- Carries one fold-up footplate of a powered chair, ahead of the chassis.
- Datum: the front face of a 25 mm square steel post. A 4 mm steel side plate lies against the post's outer side, runs forward and ends 217 mm ahead.
- Two steel hinge blocks, 18 mm wide and 12 mm thick, need a seat 11 mm below the hinge axis. Their front faces lie 57 and 207 mm ahead of the datum. The axis runs fore and aft, 12.5 mm inboard of the side plate.
- With the footplate down, its heels press sideways on an upright face 25 mm inboard of the side plate, below the blocks. The two heels span 58.5 to 62.5 and 208.5 to 212.5 mm ahead of the datum.
- Load: 1,000 N down, 135 mm ahead of the datum and 110 mm inboard of the axis.
- Wet shoes, road dirt. 240 a year.

The load both bends and twists this piece: 1,000 × 0.135 = 135 N m about the post, and 1,000 × 0.11 = 110 N m about its own length. A closed section suits twist, and the heels want a flat face 25 mm from the side plate, so a 25 mm square tube answers both.

With a 2 mm wall, bending gives about 110 MPa and twist about 52 MPa of shear. Together that is some 140 MPa against 235 for S235, without counting any help from the side plate.

The tube is sawn square to 213.5 mm. That backs the front heel with 1 mm to spare, carries the front hinge block on its full thickness and leaves 4 mm for an end plug before the side plate's nose. It is welded to post and plate, and the blocks are welded on top. It needs no holes, so sawing is the only work before the weld; powder coat follows.

The model, in CadQuery:

```python
"""Foot rail. It lies along z with its middle on the origin: the end at z = -106.75 meets the post's front face, +z runs forward and y is up."""

import cadquery as cq

TUBE = 25
HEAVY_WALL = 2
TUBE_R = 3
POSTS_Y = (-240, -5, 400)
FOOT_RAIL_END = -466

FOOT_RAIL_L = POSTS_Y[0] - TUBE / 2 - FOOT_RAIL_END
length = FOOT_RAIL_L


def rounded_bar(w, h, r):
    return cq.Workplane("XY").box(w, h, length).edges("|Z").fillet(r)


bore = TUBE - 2 * HEAVY_WALL
tube = rounded_bar(TUBE, TUBE, TUBE_R).cut(rounded_bar(bore, bore, TUBE_R - HEAVY_WALL))

result = tube
```
